A balance's force coil hangs in the field of a ring magnet. We need the part that carries the magnet and leads its flux back round the outside of the coil. Heights are from the shelf it stands on.

- **Shelf:** 18 mm wide, in a window 44 mm long and 24 mm high. M3 screws come up through it 12.5 mm either side of the axis, along the window, and rise 3 mm. A 4.98 mm tube on the axis centres everything.
- **Magnet:** 24 mm across, bore 5.2 mm, 6 mm high, 1.1 T. A 5 mm pole disc of the same diameter lies on it and must face the middle of the coil.
- **Coil:** 29.2 mm across, from 10.5 to 16.5 mm. Its former's cup reaches 18 mm.
- **Cover:** 1.5 mm sheet on top, with three M3 screws 17.5 mm from the axis, at 0° (left) and 145° either way.

It sits indoors at 10 to 30 °C. Quantity: 4,000 a year.

Flux has to pass with little loss, and the coil must hang free in a narrow gap. I turn a cup from free-cutting steel 11SMnPb30, which is magnetically soft and machines quickly. Nickel plating keeps rust off.

- **Bore 30 mm:** 0.4 mm clear round the coil. Bore, floor, centre hole and outside are cut in one chucking, because any runout would use up that clearance.
- **Floor 5 mm:** it puts the pole disc at 11 to 16 mm, centred on the coil. The magnet can give at most 1.1 T x 431 mm² = 474 T mm². At the magnet's edge the floor has 349 mm² left beside the screw holes, so it sees 1.4 T, still short of saturation.
- **Wall 5 mm:** about 530 mm² beside the cover's threads, so 0.9 T. It also leaves 1 mm of steel either side of an M3 thread.
- **Height 19.5 mm:** the cover then lies 1.5 mm above the former's cup.

The outside is 40 mm, which leaves 2 mm at each end of the window.

CAD program (build123d, mm):

```python
"""Magnet pot."""

from math import cos, radians, sin, tan
from build123d import *

SIDES = (1, -1)
CUT = Mode.SUBTRACT
UP = (Align.CENTER, Align.CENTER, Align.MIN)
TAP_DRILL = {3: 2.5, 4: 3.3, 6: 5}
POT_D, POT_BORE, POT_H, POT_FLOOR, POT_SCREW_R = 40, 30, 19.5, 5, 12.5
CORE_D = 5
LID_SCREWS = [((POT_D + POT_BORE) / 4 * cos(radians(a)), (POT_D + POT_BORE) / 4 * sin(radians(a))) for a in (35, -35, 180)]


def boss(places, d, z0, z1, draft=1.0, mode=Mode.ADD):
    """Round bosses or cored holes, d across at z0, widening toward z1."""
    radii = d / 2, d / 2 + abs(z1 - z0) * tan(radians(draft))
    with Locations(*[(x, y, min(z0, z1)) for x, y in places]):
        if draft:
            Cone(*(radii if z1 > z0 else radii[::-1]), abs(z1 - z0), align=UP, mode=mode)
        else:
            Cylinder(d / 2, abs(z1 - z0), align=UP, mode=mode)


def rounded(points):
    """A polygon; a point's third number rounds that corner."""
    with BuildSketch(mode=Mode.PRIVATE) as outline:
        Polygon(*[point[:2] for point in points], align=None)
        for x, y, radius in (point for point in points if len(point) > 2):
            fillet(outline.vertices().sort_by_distance((x, y, 0))[0], radius)
    return outline.sketch


def turned(profile):
    """A solid of revolution from (radius, z) points."""
    with BuildPart(mode=Mode.PRIVATE) as piece:
        with BuildSketch(Plane.XZ):
            add(rounded(profile))
        revolve(axis=Axis.Z)
    return piece.part


def tapped(d, depth):
    """A blind thread along -z, drilled 2 deeper."""
    r = TAP_DRILL[d] / 2
    return turned([(0, 0), (d / 2, 0), (d / 2, -depth), (r, -depth), (r, -depth - 2), (0, -depth - 2 - 0.6 * r)])


r, bore = POT_D / 2, POT_BORE / 2
with BuildPart() as pot:
    add(turned([(CORE_D / 2, 0), (r - 0.5, 0), (r, 0.5), (r, POT_H), (bore, POT_H), (bore, POT_FLOOR), (CORE_D / 2, POT_FLOOR)]))
    boss([(0, s * POT_SCREW_R) for s in SIDES], 3, 0, POT_FLOOR, 0, CUT)
    with Locations(*[(x, y, POT_H) for x, y in LID_SCREWS]):
        add(tapped(3, 7.5), mode=CUT)

result = pot.part
```
